A tiny board camera looks forward from inside a clear dome on a boat's lid. It needs a support, fitted from inside the lid.

Heights are above the lid's inner face, on the dome's axis. The lid has a 26 mm hole. Four M3 screws at 23.4 mm radius, at 45° to the bow, come up from below and also hold the dome's ring. The ring's upper edge is at 22.2 mm and blocks the view below that. The dome's inside is a half sphere of 15.5 mm radius centred at 28.2 mm.

The camera body is 14 mm wide, 12 deep and 14 high. Its 10 mm lens is 7 mm above its base and stands 6 mm forward. Two M2 threads, 4 mm deep and 9 mm apart across the base, hold it, and a 2.5 mm lead leaves between them. It weighs 5 g. The air inside is dry, and the yearly need is 30.

The lens must see over the ring and still fit the dome, which fixes the height closely. A pedestal 24 mm tall puts the lens's lower edge at 26 mm, 3.8 mm above the ring, and leaves 1.2 mm between lens and dome.

With 5 g to carry and 30 a year, a resin print is enough and needs no tool. It is built standing on its axis.

The pedestal is 20 mm across, so it passes the lid's hole with 3 mm all round. It is hollow, with 2 mm walls and a 2 mm top, so a driver reaches the two M2 screws from below. A 4 mm hole between them takes the lead. The base is a disc 54 mm across and 3 mm thick with four 3.4 mm holes, and it spreads the ring screws' pull over the lid.

The model, in build123d:

```python
"""Camera bracket."""

import math
from build123d import *

CAMERA_RING_D = 54
CAMERA_SCREW_R = 23.4
PEDESTAL_D, PEDESTAL_H, BRACKET_T, CAMERA_PITCH = 20, 24, 3, 9
ON = (Align.CENTER, Align.CENTER, Align.MIN)
UNDER = (Align.CENTER, Align.CENTER, Align.MAX)
CLEAR = {2: 2.4, 3: 3.4, 4: 4.5, 5: 5.5, 6: 6.5, 8: 8.5}


def sink(d, depth):
    Cylinder(d / 2, depth, align=UNDER, mode=Mode.SUBTRACT)


def circle_of(radius, count, start=45):
    return [(radius * math.cos(a), radius * math.sin(a)) for a in (math.radians(start + k * 360 / count) for k in range(count))]


CAMERA_SCREWS = circle_of(CAMERA_SCREW_R, 4)

with BuildPart() as bracket:
    Cylinder(CAMERA_RING_D / 2, BRACKET_T, align=UNDER)
    Cylinder(PEDESTAL_D / 2, PEDESTAL_H, align=ON)
    with Locations((0, 0, PEDESTAL_H - 2)):
        sink(PEDESTAL_D - 4, PEDESTAL_H + BRACKET_T)
    Hole(4 / 2)
    with GridLocations(CAMERA_PITCH, 0, 2, 1):
        Hole(CLEAR[2] / 2)
    with Locations(*CAMERA_SCREWS):
        Hole(CLEAR[3] / 2)

result = bracket.part
```
